Carry a robot's head shell and stereo camera on the servo that nods the head.

- Datum: the nod axis at the head's mid-plane; x to the rear, y to the right, z up.
- Servo output: face at y −15, looking left; 24 mm across, 10 mm pilot, four M2.5 threads on a 17 mm circle. A thin cable comes through its middle. The neck's plate that carries the servo stands round the output: its left face is at y −18, and its hole is 28 mm across.
- Camera: back face at x −49, centre at z 112, two M3 threads at y ±12.
- Head shell: two pads at x −43, y ±33, z 86, which take 2.9 mm tapping screws from the front.
- The neck is a fixed tube, 86 mm across and 81 mm inside, centred 12 mm behind the axis. Its rim is 22 mm above the axis in front and 51 mm at the nape.
- The head nods from 20° up to 45° down.
- Peak torque: 5 N m.
- 60 a year.

A straight arm from servo to camera would strike the front of the neck's rim when the head nods down. So the arm first goes up and back, to x 28, and then forward over the rim to the camera.

It is a 6 mm plate with a 4 mm boss that reaches the servo's face. At its narrowest it is about 19 mm deep: 5 N m / 361 mm³ gives 14 MPa, which 6061 takes easily. The 10 mm pilot hole runs right through and lets the cable out.

Across the arm's front stands a 6 mm plate, 80 mm wide and 46 mm high. It takes the camera on its front face and the shell's pads on its back, so camera and shell share one reference.

I mill arm and plate from one block, which leaves no joint to shift the camera's aim. The two inside corners of the arm have an 8.5 mm radius for the end mill.

The part in build123d (millimetres):

```python
"""Head bracket."""

import math
from functools import cache
from build123d import *

LEFT, RIGHT = -1, 1
SIDES = (LEFT, RIGHT)
DOWN = (Align.CENTER, Align.CENTER, Align.MAX)
X = Vector(1, 0, 0)
Y = Vector(0, 1, 0)


def frame(origin=(0, 0, 0), x=(1, 0, 0), z=(0, 0, 1)):
    return Location(Plane(origin, x_dir=x, z_dir=z))


def polar(r, angle):
    return r * math.cos(math.radians(angle)), r * math.sin(math.radians(angle))


CLEAR = {2: 2.4, 2.5: 2.9, 3: 3.4, 4: 4.5, 5: 5.5, 6: 6.6, 8: 9, 10: 11}
COUNTERBORE = {2.5: 5.2, 3: 6.2, 4: 7.8, 5: 9.5, 6: 11, 8: 14}
LEAD_IN, CUTTER_R = 0.5, 8.5  # chamfer of a seat; inside corners that an end mill leaves


def at(x, y, z, axis=(0, 0, 1)):
    """A place on a face, with the axis pointing out of the material."""
    return Location(Plane((x, y, z), z_dir=axis))


def circle_of(count, pcd, start=None):
    """Bolt circles straddle their x axis."""
    return [Pos(*polar(pcd / 2, (180 / count if start is None else start) + k * 360 / count)) for k in range(count)]


def plain_holes(places, d, depth, mode=Mode.SUBTRACT):
    with Locations(*places):
        Cylinder(d / 2, depth, align=DOWN, mode=mode)


def screw_holes(places, m, depth, sink=0.0):
    plain_holes(places, CLEAR[m], depth)
    if sink:
        plain_holes(places, COUNTERBORE[m], sink)


def fitted_holes(places, d, depth):
    """A reamed or bored seat with its lead-in."""
    plain_holes(places, d, depth)
    with Locations(*places):
        Cone(d / 2, d / 2 + LEAD_IN, LEAD_IN, align=DOWN, mode=Mode.SUBTRACT)


def block(x, y, z, mode=Mode.ADD):
    """A box between pairs of coordinates."""
    with Locations((sum(x) / 2, sum(y) / 2, sum(z) / 2)):
        Box(abs(x[1] - x[0]), abs(y[1] - y[0]), abs(z[1] - z[0]), mode=mode)


DRIVE_OUT = 3
SERVO_FACE = 24
SERVO_BOLTS = 17
SERVO_BORE = 7
NECK_OUTPUT = (SERVO_FACE, SERVO_BOLTS, 2.5, 10, SERVO_BORE)
NECK_POST_Y = (-18, -12)
EYE_Z = 112
HEAD_CAMERA_SCREWS = 12
HEAD_PLATE_X = (-49, -43)
HEAD_PLATE = (40, 79, 125)
HEAD_ARM_Y = (-25, -19)
HEAD_ARM_BACK, HEAD_ARM_THROAT = [(28, 24), (28, 48)], [(-26, HEAD_PLATE[1]), (11, 34)]  # the arm reaches round the neck's rim when the head nods
SKULL_SCREWS = (33, 86)
HEAD_OUTPUT = frame((0, NECK_POST_Y[1], 0), (1, 0, 0), (0, -1, 0))


def skull_screws():
    return [at(HEAD_PLATE_X[0], s * SKULL_SCREWS[0], SKULL_SCREWS[1], -X) for s in SIDES]


@cache
def make_head_bracket():
    r, (half, low, high), face = SERVO_FACE / 2 + 1, HEAD_PLATE, NECK_POST_Y[1] - DRIVE_OUT
    with BuildPart() as bracket:
        with BuildSketch(Plane.XZ.offset(-HEAD_ARM_Y[1])) as arm:
            Circle(r)
            Polygon(polar(r, -40), *HEAD_ARM_BACK, (HEAD_PLATE_X[1], high), (HEAD_PLATE_X[0], high), (HEAD_PLATE_X[0], low), *HEAD_ARM_THROAT, polar(r, 130), align=None)
            fillet([arm.vertices().sort_by_distance(corner)[0] for corner in HEAD_ARM_THROAT], CUTTER_R)
        extrude(amount=HEAD_ARM_Y[1] - HEAD_ARM_Y[0])
        plain_holes([at(0, face, 0, Y)], SERVO_FACE, face - HEAD_ARM_Y[1], Mode.ADD)
        block(HEAD_PLATE_X, (-half, half), (low, high))
        fitted_holes([at(0, face, 0, Y)], NECK_OUTPUT[3], face - HEAD_ARM_Y[0])
        screw_holes([HEAD_OUTPUT * Pos(0, 0, NECK_POST_Y[1] - HEAD_ARM_Y[0]) * p for p in circle_of(4, SERVO_BOLTS)], 2.5, face - HEAD_ARM_Y[0])
        screw_holes([at(HEAD_PLATE_X[1], s * HEAD_CAMERA_SCREWS, EYE_Z, X) for s in SIDES], 3, 6)
        screw_holes(skull_screws(), 3, 6)
    return bracket.part


result = make_head_bracket()
```
